A clamp presses on its work through an M6 × 1 screw, upright in a slotted arm 13 mm deep whose underside is 25.3 mm above the mounting plane. A 1.5 mm washer and a 5.2 mm nut hold it on each side of the arm. A rubber foot, 12.8 mm across below and 15 above, will be moulded round its lower end, with 3 mm of rubber beneath the steel and its top 11.5 mm above the steel's underside. Users hold the foot with their fingers while tightening the nuts, so it mustn't turn on the screw. From the setting where the foot's face is level with the mounting plane, it must go at least 3 mm up and 8 mm down, and stay below 65 mm in height. The load is 880 N along the axis; 200,000 a year.

The screw is cold headed from C10C, with its thread rolled, and zinc plated. At 880 N the thread, with 20.1 mm², sees only about 44 MPa, so the rubber and the settings decide its shape.

The head points down. It is 11 mm across and 2 mm thick, to spread the load to about 9 MPa on the rubber, with edges rounded to 0.8 mm so that they don't cut it. Above it a hexagon, 8 mm across flats and 4 mm high, keys the foot against turning.

The neck stays plain up to 11.5 mm, so that the mould can close on a smooth shank. Thread runs from there to the top. With 50 mm under the head, the screw's end stands 55 mm above the mounting plane. It can go down 10 mm before it is flush with the upper nut, and up 4 mm before the foot meets the lower one.

The part in build123d (millimetres):

```python
"""Spindle, head down. z = 0 is the steel's underside, 3 mm above the mounting plane when the foot's face is level with that plane."""

from build123d import *

THREAD = 6
SHANK_L = 50
POINT = 0.6
BUTTON_D, BUTTON_H, BUTTON_R = 11, 2, 0.8  # a wide head with a round edge spreads the load on the rubber
HEXAGON_AF, HEXAGON_H = 8, 4  # keys the rubber foot, by which the spindle is held
SPINDLE_L = BUTTON_H + SHANK_L
ON_FLOOR = (Align.CENTER, Align.CENTER, Align.MIN)

with BuildPart() as spindle:
    Cylinder(BUTTON_D / 2, BUTTON_H, align=ON_FLOOR)
    fillet(spindle.edges().filter_by(GeomType.CIRCLE), BUTTON_R)
    with BuildSketch(Plane.XY.offset(BUTTON_H)):
        RegularPolygon(HEXAGON_AF / 2, 6, major_radius=False)
    extrude(amount=HEXAGON_H)
    Cylinder(THREAD / 2, SPINDLE_L, align=ON_FLOOR)
    chamfer(spindle.edges().sort_by(Axis.Z)[-1], POINT)

result = spindle.part
```
